A lifting frame must rise 60 mm without drifting or twisting. It slides on two of these, so we need 3,000 a year.

Heights are above the floor, with the frame lowered. The frame's underside is at 237; a socket of 30.02 mm bore goes up into it to 271, and the 9 mm of metal above has a countersunk hole for an M8 screw from above. The fixed bronze bush below has a 30 mm bore and reaches from 178 to 233. A motor that moves with the suspension comes up to 122, right below.

The side force is 1.7 kN at most, at the frame, in the raised position too. The bush has graphite plugs and gets no oil. The floor is dusty.

A dry bronze bush wants a hard, smooth partner, so I cut the rod from ground and hardened 30 mm linear shaft. That leaves only facing, chamfering and one thread.

The length is 144: 34 in the socket, and down to a height of 127, which clears the motor by 5. Raised, the lower end stands at 187, so 46 mm of the bush still guide it. A shorter rod would give that away at the very height where it bends most: 1.7 kN × 87 mm gives 56 MPa.

The upper end has an M8 thread 20 deep, for a screw that pulls the rod against the socket's floor. The side force goes through the long socket, not the screw. Chamfers of 0.5 lead both ends in. A film of oil protects it until it is fitted.

The part in FreeCAD (millimetres):

```python
"""Guide rod, thread up. Z = 0 is its lower end, which stands 127 above the floor with the frame lowered."""

import FreeCAD as App
import Part
from FreeCAD import Vector

guide_d = 30
guide_z = 127
guide_seat = 34
frame_under = 237
pitch = {3: 0.5, 4: 0.7, 5: 0.8, 6: 1, 8: 1.25, 12: 1}


def holes(shape, places, d, depth):
    """Plain holes down from each place."""
    for place in places:
        shape = shape.cut(Part.makeCylinder(d / 2, depth, place - Vector(0, 0, depth)))
    return shape


def tapped(shape, places, d, depth):
    """Blind threads, with the tap drill three pitches deeper."""
    shape = holes(shape, places, d, depth)
    return holes(shape, places, round(d - pitch[d], 1), depth + 3 * pitch[d])


guide_l, guide_thread = frame_under + guide_seat - guide_z, 20

part = Part.makeCylinder(guide_d / 2, guide_l)
part = part.makeChamfer(0.5, [e for e in part.Edges if isinstance(e.Curve, Part.Circle)])
part = tapped(part, [Vector(0, 0, guide_l)], 8, guide_thread)

result = part
Part.show(result)
```
